- Loose floor of a balance's weighing chamber. Users lift it out to clean it. It also catches the pan in an overload.
- Datum: pan's axis; x right, y rearward, z = 0 at the plate's seat, in mm.
- Seats: 2 wide rims, outer edges at x = ±86.8 (y to 56.3, where the frame steps up above the plate) and y = -82.9.
- Doors' inner faces at x = ±87; front pane's rear face at y = -83.1; frame's rear wall at y = 84.8.
- Lugs on the frame: x = ±83.5 outward, y = -72 to -58.
- Post pedestals begin at y = 56.6, outside a line from about (±76.7, 56.6) to (±69.4, 84.8).
- Spill collar at the centre, 21.1 across.
- Backing ring, radius 49 to 51, at z = -0.3.
- An earthing spring lifts with 0.3 N at (-30, -8).
- Load: up to 50 N from the pan support, spread over radius 13 to 56.
- Spills, water, ethanol. 4,000 a year.

Spills and ethanol call for stainless steel, and an earthing spring needs a bare conducting face. I take 304 sheet, laser-cut and polished, edges too, because bare hands lift it.

It is 0.8 mm thick. That is enough because it need not carry an overload alone: after bending 0.3 mm it lies on the backing ring. It weighs about 1.7 N, so the spring's 0.3 N does not lift it and no fastening is needed.

The outline follows the chamber, 172.6 mm wide and 166.8 mm deep. It keeps 0.7 mm from the doors, 0.5 mm from the front pane, 0.3 mm from the steps at the side rims' rear ends and 0.6 mm from the rear wall, so it drops in freely. It overlaps the side rims by 1.5 mm. Two notches clear the lugs by 0.6 mm, and the rear narrows between the post pedestals. The 22.4 mm centre hole clears the collar by about 0.6 mm. Corners have a 1.2 mm radius.

CAD program (CadQuery, mm):

```python
"""Floor plate."""

import cadquery as cq

GLASS = 3
COLLAR_D = 21
DOOR_X = 87
PLAY = 0.2
PLATE_T = 0.8
LUG_X = 83.5
LUG_Y = (-72, -58)
DOOR_Y = -86.3
FRONT_PANE_Y = DOOR_Y + PLAY
REAR_PANE_Y = 87
POST_Y = (59, 86.5)
POST = [(86.4, POST_Y[0]), (86.4, POST_Y[1]), (72.4, POST_Y[1]), (72.4, 83), (78.6, POST_Y[0])]

half, front = DOOR_X - 0.7, FRONT_PANE_Y + GLASS + 0.5
corner = [(half, front), (half, LUG_Y[0] - 0.6), (LUG_X - 0.6, LUG_Y[0] - 0.6), (LUG_X - 0.6, LUG_Y[1] + 0.6), (half, LUG_Y[1] + 0.6),
          (half, POST_Y[0] - 3), (POST[4][0] - 2.4, POST_Y[0] - 3), (POST[3][0] - 3.6, REAR_PANE_Y - 2.8)]

plate = (
    cq.Workplane("XY")
    .polyline(corner + [(-x, y) for x, y in corner[::-1]])
    .close()
    .extrude(PLATE_T)
    .edges("|Z")
    .fillet(1.2)
    .faces(">Z")
    .workplane(origin=(0, 0, 0))
    .hole(COLLAR_D + 2 * 0.7)
)

result = plate
```
